- Ties the two legs of a conveyor trestle together, so that it can't lean sideways.
- Datum: the floor, and the middle between the legs.
- Legs: steel tubes, 60 mm wide along the conveyor, with inner faces at ±240. Each offers M6 threads behind its inner face, on its middle line, at 195 and 330 mm above the floor.
- The conveyor rests on the legs about 508 mm up. Somebody leaning on it pushes each trestle sideways with 150 N there.
- Indoors, knocked by feet and brooms.
- Two per machine, 200 a year.

Legs that stand loose on the floor resist leaning only through a stiff tie. Each leg passes about 75 N × 0.508 m = 38 N m into the brace; over screws 135 mm apart that is some 280 N each, which is little for M6.

So thin sheet is enough if it can't buckle. The brace is a panel of 2 mm DC01, 480 x 220 mm, laser cut and folded 40 mm deep on all four edges. The side flanges lie flat against the legs and take the screws; top and bottom flanges keep the panel straight, and leave no raw edge in front for a foot to catch.

The 6.6 mm holes are 22 mm behind the panel's face, which puts the 40 mm flange within the leg's 60 mm width. Notched corners let all four edges be folded without welding.

The part in CadQuery (millimetres):

```python
"""Leg brace. The origin lies on the panel's face, midway between the legs and 275 mm above the floor; x runs from leg to leg, y points up, and z along the conveyor, the way the flanges are folded."""

import cadquery as cq

SKIN_T = 2
LEG_Y = 240
BRACE_Z, BRACE_FOLD = (165, 385), 40
LEG_HOLES = [60 + 45 * k for k in range(10)]
CLEAR = {3: 3.4, 4: 4.5, 5: 5.5, 6: 6.6, 8: 9, 10: 11, 12: 13.5}


def bent(plane, width, high, length, t):
    """Channel of folded sheet, open upwards; t is also the inside radius."""
    x = width / 2
    return (
        cq.Workplane(plane)
        .moveTo(-x, high)
        .lineTo(-x, 2 * t)
        .tangentArcPoint((2 * t - x, 0), relative=False)
        .lineTo(x - 2 * t, 0)
        .tangentArcPoint((x, 2 * t), relative=False)
        .lineTo(x, high)
        .lineTo(x - t, high)
        .lineTo(x - t, 2 * t)
        .tangentArcPoint((x - 2 * t, t), relative=False)
        .lineTo(2 * t - x, t)
        .tangentArcPoint((t - x, 2 * t), relative=False)
        .lineTo(t - x, high)
        .close()
        .extrude(length / 2, both=True)
    )


def pan(x, y, flanges, t):
    """Sheet on z = 0, x by y about the origin, with a flange up from each edge; the corners are notched."""
    notch = 2 * t + 1
    return bent("XZ", x, flanges[0], y - 2 * notch, t).union(bent("YZ", y, flanges[1], x - 2 * notch, t))


BRACE_MIDDLE, BRACE_SCREWS_Z = sum(BRACE_Z) / 2, (LEG_HOLES[3], LEG_HOLES[6])

brace = pan(2 * LEG_Y, BRACE_Z[1] - BRACE_Z[0], (BRACE_FOLD, BRACE_FOLD), SKIN_T)
screws = (
    cq.Workplane("YZ")
    .pushPoints([(z - BRACE_MIDDLE, 22) for z in BRACE_SCREWS_Z])
    .circle(CLEAR[6] / 2)
    .extrude(LEG_Y + 1, both=True)
)

result = brace.cut(screws)
```
